At the end of each drone arm, a 30 mm tube stopping 45.5 mm short of the motor's axis, a mount must carry a motor that lifts 93 N and twists with 3 N m; 1,800 a year, in spray. With the origin where the motor and tube axes cross and x outward, the motor sits 6 mm up on a 25.9 mm pilot with four M3 screws at 17 mm radius on the diagonals, its 77 mm bell turns from 9.5 mm up, and three phase wires in grommets for 6 mm holes pass at 25.5 mm radius, at 115, 137.5 and 160 degrees. Below hang a 67 mm controller on M3 screws at (0, ±28.5), seated 1 mm up, and a tray that closes the housing and the tube's underside, with a 2 mm foam joint centred on the tube's axis and M3 screws at (28, ±13), (-66, ±20.5) and (-76, ±20.5); a 4 mm rivet at x = -53 sets the tube's angle.

Motor seat, tube clamp and housing roof belong in one piece, and 1,800 a year pay for a die. I cast it in A380, bore the pilot, drill and tap, then powder coat it with the pilot bore, rivet hole and tapped holes plugged: a coat of 0.07 mm would shrink the 26 mm bore to 25.86 mm, too tight for the pilot.

Walls are 2.2 mm with 1.5 degrees of draft outside and 3 degrees in the bowl, the channel and on the bosses. The deck lies at 6 mm, so 3.5 mm stay open under the bell for cooling air. Half a barrel grips the last 43.5 mm of tube. Three ribs, 3 mm thick, run over it from lug to lug and carry the clamp screws' pull round the tube. Tapped bosses end 1 mm above the tube's axis, where the controller and the tray's spacers meet them.

The weak place is the neck between clamp and bowl, 32 mm wide and only 5 mm high, with a channel for the wires. Lift bends it with 93 N x 43 mm = 4 N m, roughly 90 MPa if this casting worked alone. The tray, screwed on at both ends, shares that load; the pair needs a vibration test.

The part in CadQuery (millimetres):

```python
"""Motor mount."""

from math import acos, atan2, cos, hypot, radians, sin, tan
import cadquery as cq

TUBE_D = 30
CLEAR = {3: 3.4, 4: 4.5, 5: 5.5, 6: 6.6}  # clearance holes
RIVET_HOLE = 4.1
FOAM_GAP = 2
CAST_DRAFT = 1.5
POD_D = 78
POD_WALL = 2.2
DECK_Z = 6
NECK_W, CHANNEL_W = 32, 24
CLAMP_D, CLAMP_FROM, CLAMP_TO, TUBE_STOP, CLAMP_GAP = 34.4, -89, -43, -45.5, FOAM_GAP / 2
CLAMP_SCREWS = [(x, y) for x in (-76, -66) for y in (-20.5, 20.5)]
LUG_HALF = 24.5
LUG_UP = 5
HOOP_X, HOOP_D, HOOP_T = (-81, -71, -61), 38.4, 3  # hoops carry the pull of the clamp screws, done up to 0.6 N m, round the tube
POD_RIVET = -53  # sets the rotor upright and keeps the pod on its tube
POD_SCREWS = [(28, -13), (28, 13)]
POD_BOSS = 7
GATE_LAND = 2.6
PILOT_D, MOTOR_SCREW_R = 26, 17
PHASE_R = 25.5
PHASE_ANGLES = (115, 137.5, 160)
PHASE_HOLE_D = 6
ESC_SCREWS = [(0, -28.5), (0, 28.5)]


def polar(r, angle):
    return r * cos(radians(angle)), r * sin(radians(angle))


def spin(profile):
    """Revolves a half section of (diameter, z) about z."""
    return cq.Workplane("XZ").polyline([(d / 2, z) for d, z in profile]).close().revolve(360, (0, 0, 0), (0, 1, 0))


def holes(d, spots):
    return cq.Workplane("XY").pushPoints(spots).circle(d / 2).extrude(30)


def drafted(x0, x1, y0, y1, r, z0, z1, draft):
    """A block with round corners that narrows from z0 to z1."""
    k = abs(z1 - z0) * tan(radians(draft))
    x, y = (x0 + x1) / 2, (y0 + y1) / 2
    base = cq.Sketch().rect(x1 - x0, y1 - y0).vertices().fillet(r)
    end = cq.Sketch().rect(x1 - x0 - 2 * k, y1 - y0 - 2 * k).vertices().fillet(r)
    return (
        cq.Workplane("XY")
        .placeSketch(base.moved(cq.Location(cq.Vector(x, y, z0))), end.moved(cq.Location(cq.Vector(x, y, z1))))
        .loft(ruled=True)
    )


def half_barrel(d, x0, x1, z0):
    """Half a cylinder along x above z0, with drafted ends."""
    lean = d / 2 * tan(radians(CAST_DRAFT))
    top = d / 2 + 0.1
    ends = (
        cq.Workplane("XZ")
        .polyline([(x0, z0), (x1, z0), (x1 - lean, top), (x0 + lean, top)])
        .close()
        .extrude(d, both=True)
    )
    return cq.Workplane("YZ", origin=(x0, 0, 0)).circle(d / 2).extrude(x1 - x0).intersect(ends)


MOTOR_SCREWS = [polar(MOTOR_SCREW_R, 45 + 90 * k) for k in range(4)]
PHASE_HOLES = [polar(PHASE_R, a) for a in PHASE_ANGLES]


def hoop(x, lug):
    """A rib round half the clamp that runs out on both lugs."""
    foot, r = LUG_HALF - 1, HOOP_D / 2
    angle = atan2(lug, foot) + acos(r / hypot(foot, lug))
    y, z = r * cos(angle), r * sin(angle)
    return (
        cq.Workplane("YZ", origin=(x, 0, 0))
        .moveTo(y, z)
        .lineTo(foot, lug)
        .lineTo(foot, 0)
        .lineTo(-foot, 0)
        .lineTo(-foot, lug)
        .lineTo(-y, z)
        .threePointArc((0, r), (y, z))
        .close()
        .extrude(HOOP_T, both=True)
        .intersect(drafted(x - HOOP_T / 2, x + HOOP_T / 2, -HOOP_D, HOOP_D, 0.5, 0, r + 1, CAST_DRAFT))
    )


def pod_half(depth, lug):
    """Bowl, neck, half clamp and lugs of the upper casting."""
    lean, room = tan(radians(CAST_DRAFT)), depth - POD_WALL
    edge = 1
    inside = POD_D - 2 * POD_WALL
    body = (
        spin([(0, 0), (POD_D, 0), (POD_D - 2 * lean * (depth - edge), depth - edge), (POD_D - 2 * lean * depth - 2 * edge, depth), (0, depth)])
        .union(drafted(TUBE_STOP - 1, -POD_D / 4, -NECK_W / 2, NECK_W / 2, 2, 0, depth, CAST_DRAFT))
        .union(half_barrel(CLAMP_D, CLAMP_FROM, CLAMP_TO, 0))
        .union(drafted(HOOP_X[0] - HOOP_T, HOOP_X[-1] + HOOP_T, -LUG_HALF, LUG_HALF, 2, 0, lug, CAST_DRAFT))
    )
    for x in HOOP_X:
        body = body.union(hoop(x, lug))
    return (
        body
        .union(drafted(POD_D / 2 - 2, POD_D / 2 + 0.05, -6, 6, 0.3, 0, GATE_LAND, CAST_DRAFT))  # the gate is trimmed on this land
        .cut(cq.Workplane("XY").box(4 * POD_D, 2 * POD_D, 2 * CLAMP_GAP))
        .cut(half_barrel(TUBE_D, CLAMP_FROM - 5, TUBE_STOP + 0.4, -1))
        .cut(spin([(0, 0), (inside, 0), (inside - 4 * lean * (room - edge), room - edge), (inside - 4 * lean * room - 1.6 * edge, room), (0, room)]))
        .cut(drafted(TUBE_STOP - 8, -POD_D / 4, -CHANNEL_W / 2, CHANNEL_W / 2, 2, 0, room, 2 * CAST_DRAFT))
    )


def post(d, spots, z0, z1, draft=CAST_DRAFT):
    """Bosses that are d across at their free end z1."""
    boss = spin([(0, z0), (d + 2 * abs(z1 - z0) * tan(radians(draft)), z0), (d, z1), (0, z1)])
    return cq.Workplane("XY").pushPoints(spots).eachpoint(boss.val())


result = (
    pod_half(DECK_Z, LUG_UP)
    .union(post(POD_BOSS, POD_SCREWS + ESC_SCREWS, DECK_Z - 1, CLAMP_GAP, 2 * CAST_DRAFT))
    .cut(holes(PILOT_D, [(0, 0)]))
    .cut(holes(CLEAR[3], MOTOR_SCREWS + CLAMP_SCREWS))
    .cut(holes(PHASE_HOLE_D, PHASE_HOLES))
    .cut(holes(3, POD_SCREWS + ESC_SCREWS))
    .cut(holes(RIVET_HOLE, [(POD_RIVET, 0)]))
)
```
